- Side plate of a robot's lift carriage. It joins the two guide blocks of one rail to the carriage deck. One stands at each side; 600 a year.
- Heights are from the base's top face, carriage parked. Between base and flange are 587 mm, of which 350 are stroke.
- Guide blocks: centres at 46 and 190 mm, faces 44 mm wide, M5 threads 36 x 32 mm apart. Their datum sides face rearward on the right rail and forward on the left. They must square the carriage.
- Deck: 18 mm thick, underside at 76 mm, meets the cheek from inside. Its side has three M5 threads at 82 mm, 18 mm apart, the middle one in line with the rail.
- The mast, 100 mm across, turns 13 mm from the block faces, from 131 mm up. At 149 mm its screw heads stand 2.2 mm out of it.
- A cable bar joins the rear edges of both cheeks at 54 mm, with an M3 screw in each.
- The right cheek also carries the flag of the over-travel sensors, on two M3 screws in its inner face at 190 mm, 6 and 18 mm forward of the rail's middle, and a cable tie mount, on an M3 screw in its rear edge at 38 mm.
- Load: the rotation's end stop gives up to 132 N m (estimate, to be tested). Over 126 mm between the rails' block faces that is 1,050 N front to back on each cheek.

The stroke leaves 237 mm of height, so the cheek is 225 mm long and keeps 6 mm free at each end. I mill it from 6061 aluminium, 50 mm wide and 10 mm thick.

Ten millimetres leave 3 mm to the turning mast, but only 0.8 mm to the screw heads on it, so the cheek can't be thicker. An M5 head is 5 mm high and would hit the mast, so the block screws are sunk 5.5 mm.

Beside each block stands a shoulder 3 mm wide and 4 mm high. Pressed against the block's datum side, it squares the carriage to the rail, which screws in clearance holes would not do. Bevels at the shoulders' and the cheek's lower ends lead it in past the blocks.

The deck stands in a housing 1 mm deep and 18.3 mm high. It lies on the lower flank with 0.3 mm free above, so one face alone sets its height.

Both long edges have the cable bar's thread. The same piece, turned half round, therefore serves left and right.

The part in FreeCAD (millimetres):

```python
"""Carriage cheek. Lies on two guide blocks, with a shoulder against the datum side of each, which squares it to the rail. The deck lies on the lower flank of its housing.

Drawn lying down: x runs up from the cheek's lower end, which is 6 mm above the base's top face; y runs from the rail's middle toward the blocks' datum side; z runs inward from the block faces.
BLOCK_Z, DECK_Z and BAR_END_Z are heights from the base's underside, 12 mm below its top face."""

import FreeCAD as App
import Part
from FreeCAD import Vector

BODY_H = 603
BASE_T = 12
FLANGE_PILOT = 4  # the flange reaches this far down into the body
CEILING = BODY_H - FLANGE_PILOT
POST_Y = -21
POST_H = CEILING - BASE_T
BLOCK_W = 44
BLOCK_HOLES = (36, 32)  # along and across the rail
BLOCK_Z = (58, 202)
STROKE = 350
FLAG_SCREW_Y = (-27, -39)
BAR_END_Z = 66
CHEEK_T = 10
CHEEK_W = 50
CHEEK_HOUSING = 1  # depth of the deck in each cheek
CHEEK_HOUSING_PLAY = 0.3  # over the deck
CHEEK_CLEAR = 6  # to base and flange at the ends of the stroke
CHEEK_LEAD_IN = 1
CHEEK_SHOULDER = (50, 4, 3)  # beside each block: length, height, length of its lead-in
CHEEK_Z = BASE_T + CHEEK_CLEAR
CHEEK_H = POST_H - STROKE - 2 * CHEEK_CLEAR
DECK_Z = 88
DECK_T = 18
DECK_SEAT = 12
DECK_SCREW_STEP = 18
PITCH = {2: 0.4, 2.5: 0.45, 3: 0.5, 4: 0.7, 5: 0.8, 6: 1, 8: 1.25}
CLEARANCE = {2: 2.4, 2.5: 2.9, 3: 3.4, 4: 4.5, 5: 5.5, 6: 6.6}
COUNTERBORE = {3: 6, 4: 8, 5: 10, 6: 11}
SINK = {3: 3.5, 4: 4.5, 5: 5.5}  # depth of the counterbore
UP = Vector(0, 0, 1)
DOWN = Vector(0, 0, -1)
BOTH = (-1, 1)


def corners(w, h, centre=(0, 0)):
    return [(centre[0] + i * w / 2, centre[1] + j * h / 2) for i in BOTH for j in BOTH]


def level(z, points, way=UP):
    """Places on a level face that looks along way."""
    return [(Vector(x, y, z), way) for x, y in points]


def drill(places, d, depth):
    return [Part.makeCylinder(d / 2, depth, point, way * -1) for point, way in places]


def tap(places, m, depth):
    """A blind thread, drilled two pitches deeper."""
    return drill(places, m - PITCH[m], depth + 2 * PITCH[m]) + drill(places, m, depth)


def counterbore(places, m, through, depth):
    return drill(places, CLEARANCE[m], through) + drill(places, COUNTERBORE[m], depth)


FLAG_HOLES = level(CHEEK_T, [(BLOCK_Z[1] - CHEEK_Z, y - POST_Y) for y in FLAG_SCREW_Y])
TIE_HOLE = (Vector(BLOCK_Z[0] - 8 - CHEEK_Z, CHEEK_W / 2, CHEEK_T / 2), Vector(0, 1, 0))
CHEEK_BLOCK_HOLES = [hole for z in BLOCK_Z for hole in corners(*BLOCK_HOLES, (z - CHEEK_Z, 0))]
CHEEK_DECK_HOLES = [(DECK_Z + DECK_SEAT / 2 - CHEEK_Z, DECK_SCREW_STEP * k) for k in (-1, 0, 1)]
CHEEK_BAR_HOLES = [(Vector(BAR_END_Z - CHEEK_Z, side * CHEEK_W / 2, CHEEK_T / 2), Vector(0, side, 0)) for side in BOTH]

(long, high, lead), datum = CHEEK_SHOULDER, BLOCK_W / 2


def prism(points, along):
    points = [Vector(*point) for point in points]
    return Part.Face(Part.makePolygon(points + points[:1])).extrude(along)


side = -CHEEK_W / 2
cheek = prism(
    [
        (CHEEK_LEAD_IN, side, 0),  # leads it in past the blocks
        (CHEEK_H, side, 0),
        (CHEEK_H, side, CHEEK_T),
        (0, side, CHEEK_T),
        (0, side, CHEEK_LEAD_IN),
    ],
    Vector(0, CHEEK_W, 0),
)

shoulders = []
for z in BLOCK_Z:
    x = z - CHEEK_Z - long / 2
    shoulders.append(prism(
        [
            (x, datum + CHEEK_LEAD_IN, 0),
            (x + lead, datum, 0),
            (x + long, datum, 0),
            (x + long, CHEEK_W / 2, 0),
            (x, CHEEK_W / 2, 0),
        ],
        Vector(0, 0, -high),
    ))
cheek = cheek.multiFuse(shoulders).removeSplitter()

housing = Part.makeBox(
    DECK_T + CHEEK_HOUSING_PLAY, CHEEK_W, CHEEK_HOUSING,
    Vector(DECK_Z - CHEEK_Z, -CHEEK_W / 2, CHEEK_T - CHEEK_HOUSING),
)
cheek = cheek.cut(housing)

holes = counterbore(level(CHEEK_T, CHEEK_BLOCK_HOLES), 5, CHEEK_T, SINK[5])
holes += counterbore(level(0, CHEEK_DECK_HOLES, DOWN), 5, CHEEK_T, SINK[5])
holes += tap(CHEEK_BAR_HOLES + [TIE_HOLE], 3, 8)
holes += drill(FLAG_HOLES, 3, CHEEK_T)

result = cheek.cut(holes).removeSplitter()
Part.show(result)
```
